- This cross shaft turns two arms together, so that a mower's cutting deck rises level.
- Datum: the middle of the mower, distances along the shaft in mm.
- It runs in two plastic bushes of 9.7 bore, from 38.5 to 43.5 on each side.
- Arms: 3.04 thick, from 43.7 outward on each side. They must turn with the shaft and can be pierced to suit it.
- A 6 mm thick gear sector lies outside the right arm. Its bore drives the shaft upward but lets it run on by 18°, so it must stay free to turn.
- Arms and sector must not slide off. Ends with their fixings stay within 62.
- Torque: 10 N m from the sector at motor stall, shared by the arms.
- Wet grass and grit. Swing about 32°.
- 10,000 needed a year.

Wet bushes and a free sector rule out plating that wears, so the shaft is 303 stainless, which also machines well. Bright bar of 9.525 mm fits the bushes as bought and needs no turning.

One flat at each end, 3.5 mm from the axis, keys the arms and the sector. The flats start 43.7 mm from the middle, and the step there stops the arms. Both ends are tapped M4 for a screw and washer. The left end lies 0.1 mm inside its arm, so the screw clamps it. The right end stands 0.3 mm proud of the sector and leaves it free.

At stall the flatted section sees about 95 MPa in torsion. The flat is the weak spot: the sector's 18° of play leaves a bearing strip only 2.7 mm wide, where 10 N m gives a mean pressure of 10,000 / (6 x 2.7 x 1.9) = 325 MPa. Some bedding-in is likely and needs a life test.

The model, in FreeCAD:

```python
"""Lift shaft. z runs to the right; the sector sits on that end."""

import FreeCAD as App
import Part
from FreeCAD import Vector

LINK_T = 3.04
LINK_Y = 43.7
SHAFT_D = 9.525
SHAFT_FLAT = 3.5
SHAFT_TAPPED = (9, 12)
GEAR_WIDTH = 6


def block(x0, x1, y0, y1, z0, z1):
    return Part.makeBox(x1 - x0, y1 - y0, z1 - z0, Vector(x0, y0, z0))


GEAR_Y = LINK_Y + LINK_T
SHAFT_ENDS = (0.1 - GEAR_Y, GEAR_Y + GEAR_WIDTH + 0.3)

(left, right), (thread, drilled) = SHAFT_ENDS, SHAFT_TAPPED
part = Part.makeCylinder(SHAFT_D / 2, right - left, Vector(0, 0, left))
part = part.cut(block(-6, 6, SHAFT_FLAT, 6, left, -LINK_Y))
part = part.cut(block(-6, 6, SHAFT_FLAT, 6, LINK_Y, right))
for end, inward in ((left, 1), (right, -1)):
    start, axis = Vector(0, 0, end), Vector(0, 0, inward)
    part = part.cut(Part.makeCylinder(2, thread, start, axis))
    part = part.cut(Part.makeCylinder(1.65, drilled - 1, start, axis))
    part = part.cut(Part.makeCone(1.65, 0, 1, start + axis * (drilled - 1), axis))

result = part.removeSplitter()
Part.show(result)
```
